A flask clamp needs 50,000 moving jaws a year, each with one finger that presses a glass neck or tube of 5 to 70 mm against two fixed fingers 23 mm apart. The origin is the hinge, a 2.5 mm pin in a clevis 4.7 mm wide, and the necks lie parallel to it, about 60 mm out along −X. With the jaw closed on a 20 mm tube, a barrel nut 8.9 mm across and 17.4 mm long, with a 9.6 mm countersunk head, sits parallel to the pin at X −22, Y −9.5; its M5 screw pulls toward +Y with 176 N and, seen from the jaw, leans 4 to 35 degrees toward the hinge as the jaw opens. The glass pushes back with up to 58 N, through a soft sleeve about 1 mm thick.

The finger is sized at its root. The glass acts at worst at the bend, 24 mm away, so 58 × 24 = 1,390 N mm on a 6.3 mm round gives 57 MPa, well under zinc's yield of about 220. From there it tapers to 5 mm, and a 40 degree bend hooks it round the neck.

The jaw is die cast in zinc with a flat parting in its middle plane, then reamed and chromed. A pin in each die half cores the nut's bore, and a slide draws the screw's slot.

That slot is skewed 20 degrees, the middle of the screw's range, so it needs to clear only about 15 degrees each way. The boss round the nut is 13 mm across and 17 mm high.

The tongue is 4.4 mm thick, to swing freely in the clevis after plating, and its 2.6 mm hole runs loose on the pin.

CAD program (build123d, mm):

```python
"""Jaw."""

import math
from build123d import *

DRAFT = 1.5
SLOPE = math.tan(math.radians(DRAFT))
FINGER_ROOT, FINGER_TIP, FINGER_BEND, BEND_R = 24, 20.5, 40, 6
ROOT_D, BEND_D, TIP_D = 6.3, 5.6, 5  # under the covers
FINGER_X, FINGER_Y = -44, -6
FINGER = Pos(FINGER_X, FINGER_Y) * Rot(180, 0, 0)
JAW_BOSS = Vector(-22, -9.5)
BOSS_D = 13
BOSS_H = 17
TONGUE_W, EYE_R, TONGUE_BACK, HEEL_Y, HEEL_R = 4.4, 4.5, 35, -6, 2
JAW_ROWS = [(-10, -9.5, -5.5, -1.3, 2.3, 5), (-20, -15, -9.5, -4, 7, 3), (-24, -15.2, -9.5, -4, 7.3, 3),
            (FINGER_X, FINGER_Y - 3.3, FINGER_Y, FINGER_Y + 3.3, 3.25, 1.1)]
SLOT_L, SLOT_H, SLOT_AHEAD, SLOT_SKEW = 14.3, 6.7, 1, 20
JAW_SLOT = Pos(JAW_BOSS) * Pos(-SLOT_AHEAD, 0) * Rot(0, 0, -SLOT_SKEW)
PIN_HOLE = 2.6
BORE_D = 9
NUT_HEAD_D = 9.6


def section(x, near, ridge, far, half, full):
    """A rounded section across X, highest at the ridge, with draft on top and sides."""
    with BuildLine() as outline:
        for side, z in ((far, half), (near, half), (near, -half), (far, -half)):
            corner = (x, side - math.copysign(half * SLOPE, side - ridge), z - math.copysign((side - ridge) * SLOPE, z))
            Bezier((x, ridge, z), corner, (x, side, 0), weights=[1, full, 1])
    return Face(outline.wire())


def turned(outline, axis=Axis.Z):
    """A round body from its (radius, place along the axis) outline."""
    with BuildPart() as part:
        with BuildSketch(Plane.XZ if axis == Axis.Z else Plane.YX):
            Polygon(*outline, align=None)
        revolve(axis=axis)
    return part.part


def finger(grow=0):
    """A bent, tapering finger from the origin along -X, with every radius larger by grow."""
    root_r, bend_r, tip_r = (d / 2 + grow for d in (ROOT_D, BEND_D, TIP_D))
    lead = BEND_R * math.tan(math.radians(FINGER_BEND / 2))
    knuckle = lead - FINGER_ROOT
    tip = Plane(Pos(-FINGER_ROOT, 0) * Rot(0, 0, FINGER_BEND))
    with BuildPart() as part:
        add(turned([(0, 0), (root_r, 0), (bend_r, knuckle), (0, knuckle)], Axis.X))
        with BuildSketch(Plane.YZ.offset(knuckle)):
            Circle(bend_r)
        revolve(axis=Axis((knuckle, -BEND_R, 0), (0, 0, 1)), revolution_arc=FINGER_BEND)
        with BuildSketch(tip):
            with BuildLine():
                Polyline((-FINGER_TIP - tip_r, 0), (-lead, 0), (-lead, bend_r), (-FINGER_TIP, tip_r))
                RadiusArc((-FINGER_TIP - tip_r, 0), (-FINGER_TIP, tip_r), tip_r)
            make_face()
        revolve(axis=Axis(tip.origin, tip.x_dir))
    return part.part


def boss(at):
    with BuildPart() as part:
        with BuildSketch(Pos(at)):
            Circle(BOSS_D / 2)
        extrude(amount=BOSS_H / 2, both=True, taper=1)
        fillet([e for e in part.edges().filter_by(GeomType.CIRCLE) if abs(e.center().Z) > 1], 0.9)
    return part.part


def slot(place, length=24, close=0):
    """The screw's slot through a boss, widening toward -Y; its front end leans in by close degrees more."""
    with BuildPart() as part:
        for y in (BOSS_D, BOSS_D - length):
            wider, shorter = 2 * (BOSS_D - y) * SLOPE, (y + BOSS_D / 2) * math.tan(math.radians(close))
            with BuildSketch(Plane.XZ.offset(-y)), Locations((shorter / 2, 0)):
                SlotOverall(SLOT_L + wider - shorter, SLOT_H + wider)
        loft(ruled=True)
    return place * part.part


def countersunk(mouth, d, sink_d, depth):
    """A hole that goes in against the Z of mouth, with a 90 degree countersink."""
    return mouth * turned([(0, 0), (sink_d / 2, 0), (d / 2, (d - sink_d) / 2), (d / 2, -depth), (0, -depth)])


def jaw_form():
    """The jaw before its holes are made."""
    root = Vector(JAW_ROWS[0][:2]) - Vector(0.5, 0.1)
    back = [Vector(x, EYE_R).rotate(Axis.Z, TONGUE_BACK) for x in (-10.3, 0)]
    with BuildPart() as jaw:
        with BuildSketch():
            with BuildLine():
                Polyline(root, *back)
                RadiusArc(back[1], (EYE_R, 0), EYE_R)
                FilletPolyline((EYE_R, 0), (EYE_R, HEEL_Y), (0, HEEL_Y), radius=HEEL_R)
                TangentArc((0, HEEL_Y), root, tangent=(-1, 0))
            make_face()
        extrude(amount=TONGUE_W / 2, both=True)
        fillet(jaw.edges().filter_by(Axis.Z, reverse=True), 0.5)
        loft([section(*row) for row in JAW_ROWS], ruled=True)
        add(boss(JAW_BOSS))
        add(FINGER * finger())
        add(slot(JAW_SLOT), mode=Mode.SUBTRACT)
    return jaw.part


with BuildPart() as jaw:
    add(jaw_form())
    add(countersunk(Pos(JAW_BOSS) * Rot(180, 0, 0) * Pos(0, 0, BOSS_H / 2), BORE_D, NUT_HEAD_D, BOSS_H), mode=Mode.SUBTRACT)
    Hole(PIN_HOLE / 2)

result = jaw.part
```
